Each side of a robot's column shows a vertical row of five glowing dashes, lit from inside by an 8 mm wide LED tape; 120 rows are needed a year. The column wall is a cylinder of 80 mm outside and 77 mm inside radius, with five slots of 12.3 x 19.3 mm, 3.2 mm corner radius, spaced 25 mm apart. The slots are to be filled flush with the outside, and the tape needs a flat seat 73.5 mm from the column's axis. Use is indoors, with no load but the tape.

Five separate lenses would mean five gluings and five chances of a crooked row. One piece of printed translucent resin joins all five dashes on a common flange, and the slots align it.

Each dash is 12 x 19 mm, leaving 0.15 mm all round for glue. Its face follows the 80 mm radius, so the column feels smooth.

The flange is 18 mm wide and 125 long, which overlaps the slots by almost 3 mm on every edge. That gives the bond its area. Its front is curved to 76.85 mm radius, a glue line short of the wall. Its back is flat, as the tape needs. The tape's own adhesive lies behind its LEDs and would turn them away from the dashes, so its liner stays on, and the tape is bonded with its LEDs against the flange in clear neutral-cure silicone. At about 3 mm thick, the flange also spreads the light between the single LEDs before it reaches the dashes.

CAD program (build123d, mm):

```python
"""Dash light."""

from functools import cache
from build123d import *

WALL = 3
BOND = 0.15
COLUMN_R = 80
DASH_SIZE = (12, 19)
DASH_PITCH = 25
DASHES = 5
HERE = [(0, 0)]
FRONT = Rot(90, 0, 0)


def block(x0, x1, y0, y1, z0, z1, radius=0, mode=Mode.ADD, at=Location()):
    with BuildSketch() as plan:
        with Locations(((x0 + x1) / 2, (y0 + y1) / 2)):
            RectangleRounded(abs(x1 - x0), abs(y1 - y0), radius) if radius else Rectangle(abs(x1 - x0), abs(y1 - y0))
    prism(plan.sketch, z0, z1, mode, at)


def prism(sketch, z0, z1, mode=Mode.ADD, at=Location()):
    add(extrude(sketch.moved(Pos(0, 0, z0)), z1 - z0, dir=(0, 0, 1), mode=Mode.PRIVATE).moved(at), mode=mode)


def rod(d, z0, z1, places=HERE, mode=Mode.ADD):
    with Locations(*[(p if isinstance(p, Location) else Pos(*p)) * Pos(0, 0, (z0 + z1) / 2) for p in places]):
        Cylinder(d / 2, abs(z1 - z0), mode=mode)


def rounded(w, h, radius, *places, angle=0):
    with BuildSketch() as outline:
        with Locations(*(places or HERE)):
            SlotOverall(max(w, h), min(w, h), rotation=angle + 90 * (h > w)) if radius is None else RectangleRounded(w, h, radius, rotation=angle)
    return outline.sketch


INSIDE_R = COLUMN_R - WALL
DASH_XY = [(0, (k - DASHES // 2) * DASH_PITCH) for k in range(DASHES)]


def light_guide(outline, length):
    with BuildPart() as flange:
        block(-9, 9, -COLUMN_R, 3.5 - INSIDE_R, -length / 2 - 3, length / 2 + 3)
        rod(2 * (INSIDE_R - BOND), -length, length, mode=Mode.INTERSECT)
    with BuildPart() as guide:
        prism(outline, INSIDE_R - 2, COLUMN_R + 1, at=FRONT)
        rod(2 * COLUMN_R, -length, length, mode=Mode.INTERSECT)
        add(flange.part)
    return guide.part


@cache
def make_dash_light():
    return light_guide(rounded(*DASH_SIZE, 3.2, *DASH_XY), (DASHES - 1) * DASH_PITCH + DASH_SIZE[1])


result = make_dash_light()
```
